- Holds down the cover glass of a liquid-filled compass bowl and seals it.
- Datum: flat top of the bowl's rim, outside radius 64.
- The rim has six M3 tapped holes on radius 58, equally spaced, and a pocket 5.4 mm deep and 54.45 mm in radius.
- In the pocket lie a rubber gasket, the glass and a second gasket: 1.5, 3 and 1.5 mm, all 54 mm in radius and the gaskets open to 49.5.
- The gaskets should end up squeezed 10 to 25%.
- The card, radius 48, lies 12.5 mm below the datum and is read from one side, about 45 degrees down.
- Liquid pressure: 0.2 bar.
- The bowl swings about a point 22 mm below the datum; stay within 70 mm of it.
- The glass must be replaceable. 300 a year.

The stack stands 6 mm high in a 5.4 mm pocket. A flat underside that comes down metal to metal on the rim takes up the 0.6 mm difference, 20% on each gasket, however hard the screws are turned.

Pressure pushes up with 0.02 × π × 54² = 183 N, or 31 N a screw on top of the gaskets' own force. The ring is 3 mm thick. That leaves 1.5 mm under the countersinks for M3 heads, which then sit flush.

Its opening of 49.5 mm radius covers the gaskets fully and, seen from straight above, still clears the card. At 45 degrees the near side of the ring hides the card's near rim: refraction aside, the sight line over the ring meets the card 49.5 − (1.5 + 12.5) = 35.5 mm from the centre, which hides 12.5 mm. Without the 1.5 mm bevel round the inner top edge it would be 14 mm. The far rim, where the lubber line stands, is in full view. The outside matches the bowl's rim, with a 1 mm round on top.

It is turned from brass C360, drilled in a jig and painted grey. Screws rather than solder let the glass be changed.

CAD program (OpenSCAD, mm):

```openscad
// Clamp ring.

$fn = 96;

RIM_R = 64;
SIGHT_R = 49.5;
CLAMP_T = 3;
SCREW_HOLE = 3.4;
SCREW_SINK = 6.3;
SCREW_R = 58;
SCREWS = 6;

eps = 0.01;

module ring() {
    rotate_extrude($fn = 360)
        polygon(concat(
            [[SIGHT_R, 0], [RIM_R, 0]],
            // rounded upper rim
            [for (a = [0 : 7.5 : 90])
                [RIM_R - 1 + cos(a), CLAMP_T - 1 + sin(a)]],
            [[SIGHT_R + 1.5, CLAMP_T], [SIGHT_R, CLAMP_T - 1.5]]
        ));
}

// DIN 963 M3 head
module screw_hole() {
    translate([0, 0, -eps])
        cylinder(h = CLAMP_T + 2 * eps, d = SCREW_HOLE);
    // 90 degree countersink
    translate([0, 0, CLAMP_T - SCREW_SINK / 2])
        cylinder(h = SCREW_SINK / 2 + eps, r1 = 0, r2 = SCREW_SINK / 2 + eps);
}

module clamp() {
    difference() {
        ring();
        for (i = [0 : SCREWS - 1])
            rotate([0, 0, 90 + i * 360 / SCREWS])
                translate([SCREW_R, 0, 0])
                    screw_hole();
    }
}

clamp();
```
